- Sits on the servo motor that rolls a robot's forearm, and drives the first gear stage.
- Datum: the motor's flange face, measured along the shaft.
- Shaft: 19 mm, shoulder at 5 mm, end at 40 mm, 6 mm wide key standing 2.5 mm proud, M6 thread in the end.
- Mating wheel: 86 teeth, module 1.25, 20°, axis 71.25 mm away, teeth from 25 to 41 mm.
- Fitted to the motor first, then passed with it through a 40 mm hole in the housing.
- Torque 2.5 N m rated and 6 N m peak, both ways, at up to 3,000 rpm.
- Runs in reducer grease, with frequent reversals.
- 300 pieces a year.

The centre distance leaves room for 28 teeth. That makes the pinion 37.5 mm across the tips, so it passes the 40 mm hole while already on the motor.

It is turned from 16MnCr5, keyed by broaching, hobbed and case-hardened, and the bore is ground last so that the teeth run true to the shaft. Each pinion tooth meets the wheel about three times as often as a wheel tooth does, so it needs the hard surface most.

The teeth are 18 mm wide against the wheel's 16, to allow for axial tolerance. Behind them the hub is 30 mm across, below the 31.9 mm root circle, so the hob can run out freely. Over the keyway 2.7 mm of hub remains.

The pinion rests on the shaft's shoulder and ends at 41 mm, 1 mm past the shaft. A washer and the M6 end screw therefore clamp the pinion itself, which keeps the key from working loose under reversals.

The model, in CadQuery:

```python
"""J4 pinion."""

import math
import cadquery as cq

KEYS = {15: (5, 2, 2.3), 19: (6, 2.5, 2.8), 24: (8, 3, 3.3), 35: (10, 3, 3.3)}  # DIN 6885: width, height over the shaft, depth in the hub
BACKLASH = 0.06  # of the module, on each gear

# SMALL servo
pilot_h = 3
shaft = 19
shaft_l = 40

# S4 stage
module = 1.25
pinion = 28
width = 16


def polar(r, angle):
    return r * math.cos(math.radians(angle)), r * math.sin(math.radians(angle))


def gear_outline(module, teeth):
    """Involute teeth of 20 degrees, one on the x axis, with the root that a hob leaves."""
    pitch, rack = module * teeth / 2, math.radians(20)
    base, tip, root, corner = pitch * math.cos(rack), pitch + module, pitch - 1.25 * module, 0.2 * module
    thick = (math.pi / 2 - BACKLASH) * module / 2

    def half(r):
        angle = math.acos(min(base / r, 1))
        return math.degrees(thick / pitch + math.tan(rack) - rack - math.tan(angle) + angle)

    low = max(base, root + corner)
    flank = [(r, half(r)) for r in (low, (low + tip) / 2, tip)]
    foot = min(flank[0][1] + math.degrees(corner / root), 170 / teeth)
    sketch = cq.Workplane("XY").moveTo(*polar(root, -foot))
    for k in range(teeth):
        middle = 360 * k / teeth
        rise = [polar(r, middle - a) for r, a in flank]
        fall = [polar(r, middle + a) for r, a in reversed(flank)]
        if k:
            sketch = sketch.lineTo(*polar(root, middle - foot))
        sketch = (
            sketch.lineTo(*rise[0])
            .threePointArc(rise[1], rise[2])
            .lineTo(*fall[0])
            .threePointArc(fall[1], fall[2])
            .lineTo(*polar(root, middle + foot))
        )
    return sketch.close()


# In the motor's frame; it ends 1 beyond the shaft, so that the end screw clamps it.
shoulder = pilot_h + 2
end = shaft_l + 1
tip = module * (pinion + 2) / 2
hub = math.floor(module * (pinion - 2.5) - 1) / 2
bore = shaft / 2
pinion_profile = [
    (bore + 0.5, shoulder),
    (hub, shoulder),
    (hub, end - width - 2),
    (tip + 1, end - width - 2),
    (tip + 1, end),
    (bore + 0.5, end),
    (bore, end - 0.5),
    (bore, shoulder + 0.5),
]
blank = cq.Workplane("XZ").polyline(pinion_profile).close().revolve(360, (0, 0, 0), (0, 1, 0))

key_width, _, depth = KEYS[shaft]
keyway = cq.Workplane("XY").box(bore + depth, key_width, shaft_l + 2, centered=(False, True, False))

result = gear_outline(module, pinion).extrude(shaft_l + 2).intersect(blank).cut(keyway)
```
